- Connects a worm shaft to its gearmotor, and in one other place to an extension shaft for a handwheel. Three per product, 600 a year.
- All shaft ends are 10 mm, with 3×3×16 keys standing 1.2 mm proud. Housings centre worm and motor on each other.
- Datum: the worm shaft's shoulder. Its end is at 23, with the key from 4 to 20.
- Motor: shaft end at 42, key from 45 to 61, shaft seal at 65.
- Extension: shaft end at 24, key from 34 to 50, 12 mm shoulder at 60. It has no bearing: the coupling alone carries it and its 86 mm handwheel, the middle of whose rim lies at 168.
- Room at the motor: 19 mm across, from −3 to 65.
- Torque: 2.3 N m from the motor; 5.6 N m by hand.
- It must not creep along the shafts. Damp air.

Worm and motor are already centred, and a 19 mm bore leaves no room for a flexible coupling. The extension hangs from its coupling, which must be stiff. A plain keyed sleeve does it, in stainless 303 because the space is damp.

It is 18 mm across, 0.5 mm clear all round, and 60 mm long. At the motor it lies from 3 to 63, covers both keys and stays off the seal. Pushed up to the shoulder, the same sleeve serves the extension, so one part covers all three places.

The 10 mm bore is turned and reamed to H7, as its fit alone keeps the extension straight, and one keyway, 3.04 mm wide, is broached right through. Hand torque loads a key's side with 5600 / 5.6 = 1000 N on 13 × 1.2 mm, or 64 MPa. At the extension the hand also bends the sleeve: 5.6 N m at a radius of 43 mm is 130 N, which acts 144.5 mm from the gap between the shafts. That makes 18.8 N m on a section modulus of 490 mm³, or 38 MPa, a fifth of what 303 yields at. Above the keyway 2.6 mm of wall remains. Two M4 threads, 10 mm from each end and a quarter turn from the keyway, take set screws against creep.

The part in CadQuery (millimetres):

```python
"""Coupling. Z starts at the sleeve's worm end: 3 mm past the worm shaft's shoulder at the motor, against that shoulder at the extension."""

import cadquery as cq

END_D = 10
KEY = (3, 3, 16)
KEY_PLAY = 0.04
COUPLING_D = 18
COUPLING_L = 60

KEY_X = END_D / 2 - 1.8
KEYWAY_X = KEY_X + KEY[1] + 0.2
COUPLING_HOLES = [(0, z) for z in (10, COUPLING_L - 10)]
TAP = 4
TAP_DEPTH = 5

coupling = (
    cq.Workplane("XY")
    .circle(COUPLING_D / 2)
    .circle(END_D / 2)
    .extrude(COUPLING_L)
    .faces("<Z or >Z")
    .edges()
    .chamfer(0.5)
)

keyway = cq.Workplane("XY").box(KEYWAY_X, KEY[0] + KEY_PLAY, COUPLING_L, centered=(False, True, False))
coupling = coupling.cut(keyway)

# M4 set screws, tapped through the wall on the +Y side
screw_holes = (
    cq.Workplane("XZ", origin=(0, COUPLING_D / 2 + 1, 0))
    .pushPoints(COUPLING_HOLES)
    .circle(TAP / 2)
    .extrude(TAP_DEPTH + 1)
)
coupling = coupling.cut(screw_holes)

result = coupling
```
